The customer's tool bolts to this part, at the front of a linear actuator's moving shaft. It also closes the front end of a bellows.

Datum: tool face, on the axis; depths run rearward.

- Tool: four M3 screws on a 30 mm circle at 45°; 22 mm pilot; 2 mm dowel on the same circle
- Shaft: 18 mm diameter, end face at depth 5; M2.5 threads on 7 x 10.5 mm, 7 mm deep; 2 mm dowel at (6.3, 0), standing 3 mm proud
- Bellows lip: 29.4 mm bore, 1.2 mm thick, to be squeezed to 0.95 mm against a ring whose face is at depth 7.95
- Bellows folds: 45 mm across, starting right at the lip; they must stay free to move
- No dust path through the tool's threads
- Load: 45 N along the axis, 0.5 kg tool
- 200 a year; low mass

The lip must end up 0.95 mm thick in front of a ring at depth 7.95 mm, so the clamping face lies at depth 7. A 35 mm neck carries it and holds the 40 mm plate 2 mm off the first fold. Inside the lip a 29 mm step, 0.85 mm high, centres the bellows and stops 0.1 mm short of the ring.

From behind, an 18 mm recess takes the shaft, and an off-centre dowel hole fixes the angle. Four M2.5 heads sink 2.7 mm below the front of the pilot boss, which is 22 mm across and 1.5 mm high, so the tool seats flat over them.

The M3 threads are 4.5 mm deep, with the drill at 5.5 mm. The metal there is 7 mm thick, so they stay blind and let no dust in. Four radial slots, 2.03 x 4 mm, take the tool's dowel without a tight spacing. At 2.00 mm they would be too narrow by a hair: a 2 mm dowel ground to m6 measures 2.002 to 2.008 mm. The 2.03 mm is measured after anodising, like the dowel hole for the shaft, and leaves the dowel at least 0.022 mm of play. There is also a 5 mm centre hole.

Turned from both sides in 6061, then drilled, tapped, slotted and anodised.

The model, in CadQuery:

```python
"""Flange. The tool's face lies at z = 0."""

import cadquery as cq

PITCH = {2: 0.4, 2.5: 0.45, 3: 0.5, 4: 0.7, 5: 0.8, 8: 1}
CLEAR = {2: 2.4, 2.5: 2.9, 3: 3.4, 4: 4.5}
SEAT = {2.5: 5, 3: 6, 4: 7.5}  # counterbores
PIN_D = 2
PIN_DEPTH = 3.5
SLIP = 0.03
LEAD_IN = 0.3
FLANGE_D = 40
FLANGE_T = 5
BOSS_D = 22
BOSS_H = 1.5
CENTRE_HOLE = 5
TOOL_PCD, TOOL_THREAD, SLOT_L, SLOT_W, SLOT_DEPTH = 30, 4.5, 4, PIN_D + SLIP, 3
FLANGE_SCREWS, FLANGE_SINK = [(a * 3.5, b * 5.25) for a in (-1, 1) for b in (-1, 1)], 2.7
SPIGOT_D, SPIGOT_L, STEP_H = 35, 2, 0.85  # the step on the spigot centres the bellows' lip
FLANGE_PIN = (6.3, 0)  # clocks the flange on the shaft
SHAFT_D = 18
LIP_RING_BOSS = 29


def reamed_hole(d=PIN_D, depth=PIN_DEPTH, fit=SLIP):
    """A blind dowel hole, with the drill a little deeper."""
    drill = cq.Workplane("XY").circle((d - 0.2) / 2).extrude(depth + 0.6)
    return cq.Workplane("XY").circle((d + fit) / 2).extrude(depth).union(drill)


back = -FLANGE_T - SPIGOT_L - STEP_H
face = cq.Workplane("XY")
boss_top = cq.Workplane("XY", origin=(0, 0, BOSS_H))

disc = cq.Workplane("XY").circle(FLANGE_D / 2).extrude(-FLANGE_T).edges("%CIRCLE").chamfer(LEAD_IN)
boss = cq.Workplane("XY").circle(BOSS_D / 2).extrude(BOSS_H).faces(">Z").edges().chamfer(LEAD_IN)
spigot = (
    cq.Workplane("XY")
    .circle(SPIGOT_D / 2)
    .extrude(-FLANGE_T - SPIGOT_L)
    .faces("<Z")
    .edges()
    .chamfer(LEAD_IN)
)
step = cq.Workplane("XY").circle(LIP_RING_BOSS / 2).extrude(back).faces("<Z").edges().chamfer(LEAD_IN)
flange = disc.union(boss).union(spigot).union(step)

# the shaft's recess, a bore with a lead-in
flange = (
    flange.faces("<Z")
    .workplane(origin=(0, 0, back))
    .hole(SHAFT_D, SPIGOT_L + STEP_H)
    .faces("<Z")
    .edges(cq.selectors.RadiusNthSelector(0))
    .chamfer(LEAD_IN)
)
flange = flange.cut(reamed_hole().translate((*FLANGE_PIN, -FLANGE_T)))

flange = (
    flange.copyWorkplane(boss_top)
    .pushPoints([(0, 0)])
    .hole(CENTRE_HOLE)
    .copyWorkplane(boss_top)
    .pushPoints(FLANGE_SCREWS)
    .cboreHole(CLEAR[2.5], SEAT[2.5], FLANGE_SINK)
)

# four M3 for the tool: blind threads with a lead-in, and the tap drill two pitches deeper
flange = (
    flange.copyWorkplane(face)
    .polarArray(TOOL_PCD / 2, 45, 360, 4)
    .cskHole(3, 3 + 2 * LEAD_IN, 90, TOOL_THREAD)
    .copyWorkplane(face)
    .polarArray(TOOL_PCD / 2, 45, 360, 4)
    .hole(3 - PITCH[3], TOOL_THREAD + 2 * PITCH[3])
)

# slots for the tool's 2 mm dowel
slots = (
    cq.Workplane("XY")
    .polarArray(TOOL_PCD / 2, 0, 360, 4)
    .slot2D(SLOT_L, SLOT_W)
    .extrude(-SLOT_DEPTH)
)

result = flange.cut(slots)
```
